Ten a year: the body of an optical marker, by which a camera locates a robot or a vertebra. Datum: the plane it stands on, z up.

It carries four infrared diodes in 4 mm cans. The tracking software fixes these points, each 2 mm above the base of a can: (-27, 0, 11), (48, 0, 11) and (22, ±22, 30), all facing up. Each needs two thin wires, 0.8 mm together, and a 2.5 mm lead leaves at the +x end. No wire may lie loose.

It stands on a steel foot that is to stay in it. The foot has a flange 14 mm across up to z = 2.5, then an 8 mm shank up to z = 10, with flats 7 mm apart from z = 5.5. An M4 screw with a 7 mm head bears on the shank's top and must remain accessible. The body must not block the diodes' view, and should be light.

Four diodes at two heights, with wires to each, would mean awkward drilling in a machined body. Printed from PA12 powder, the ducts cost nothing, and ten a year need no mould.

A bar 9 mm wide and 7 mm high carries the two low diodes. Two wings rise from it in a V to the high ones, so nothing stands above a diode. Each diode sits in a pocket 4.2 mm across and 2 mm deep. From there a 2 mm duct leads down to a groove 2.8 mm wide under the bar, where the wires are potted. The groove runs out at the +x end for the lead.

Round the foot the bar widens to a 14 mm boss that rests on the steel flange. The socket is 0.1 mm larger than shank and flats on each side, for glue, and the flats keep the marker from turning. It is open at the top, so the screw clamps steel on steel and the plastic can't creep under it. Below the flats an 11.6 mm recess lets the wires pass the shank.

The part in CadQuery (millimetres):

```python
"""Marker. z = 0 is the plane that it stands on, under its steel foot. The diodes' wires are potted in the groove under the bar."""

import cadquery as cq

MARKER_ENDS, MARKER_W, MARKER_Z, WING_X, WING_SPAN, WING_H, DIODE_D, DIODE_SINK = (-32, 53), 9, (4, 11), 22, 22, 30, 4, 2
MARKER_FOOT_D = 14
MARKER_FLANGE = 2.5
MARKER_SHANK_D = 8
MARKER_FLATS = 7
MARKER_FLATS_Z = 5.5
MARKER_DIODES = [(-27, 0, MARKER_Z[1]), (48, 0, MARKER_Z[1]), (WING_X, -WING_SPAN, WING_H), (WING_X, WING_SPAN, WING_H)]
DUCT_D = 2
MARKER_LANE = 5.5


def block(xs, ys, zs):
    center = (sum(xs) / 2, sum(ys) / 2, sum(zs) / 2)
    return cq.Workplane("XY", origin=center).box(xs[1] - xs[0], ys[1] - ys[0], zs[1] - zs[0])


def wings(x, root, height):
    """Two arms that rise in a V, each with a flat tip for a diode."""
    half = [(3, root - 3.5), (WING_SPAN + 4, height - 5), (WING_SPAN + 4, height), (WING_SPAN - 4, height), (2, root + 3.5)]
    corners = half + [(-y, z) for y, z in reversed(half)]
    return cq.Workplane("YZ", origin=(x, 0, 0)).polyline(corners).close().extrude(4, both=True)


def diode_pockets(body, points, lane):
    """Seats for the diodes, with ducts down to the groove."""
    for x, y, z in points:
        seat = cq.Workplane("XY", origin=(x, y, z - DIODE_SINK)).circle(DIODE_D / 2 + 0.1).extrude(DIODE_SINK)
        rise = cq.Vector(0, y, z - DIODE_SINK - lane)
        duct = cq.Workplane(cq.Plane(origin=(x, 0, lane), xDir=(1, 0, 0), normal=rise)).circle(DUCT_D / 2).extrude(rise.Length + 1)
        body = body.cut(seat).cut(duct)
    return body


socket = (
    cq.Workplane("XY")
    .circle(MARKER_SHANK_D / 2 + 0.1)
    .extrude(MARKER_Z[1])
    .intersect(cq.Workplane("XY").rect(MARKER_FOOT_D, MARKER_FLATS + 0.2).extrude(MARKER_Z[1]))
)

marker = (
    block(MARKER_ENDS, (-MARKER_W / 2, MARKER_W / 2), MARKER_Z)
    .edges("|Z")
    .fillet(4)
    .union(wings(WING_X, sum(MARKER_Z) / 2 + 0.5, WING_H))
    .union(cq.Workplane("XY", origin=(0, 0, MARKER_FLANGE)).circle(MARKER_FOOT_D / 2).extrude(MARKER_Z[1] - MARKER_FLANGE))
    .cut(block((MARKER_ENDS[0] + 3, MARKER_ENDS[1]), (-1.4, 1.4), (0, MARKER_Z[0] + 3)))
    .cut(cq.Workplane("XY").circle(MARKER_FOOT_D / 2 - 1.2).extrude(MARKER_FLATS_Z + 0.2))  # the wires' way round the foot
    .cut(socket)
    .cut(block((MARKER_DIODES[1][0] - 1.4, MARKER_ENDS[1]), (-1.4, 1.4), (0, MARKER_Z[1] - DIODE_SINK)))  # the lead's way to the rear diode
    .cut(block((WING_X - 5, WING_X + 5), (-3, 3), (0, MARKER_LANE + 3.5)))
)

result = diode_pockets(marker, MARKER_DIODES, MARKER_LANE)
```
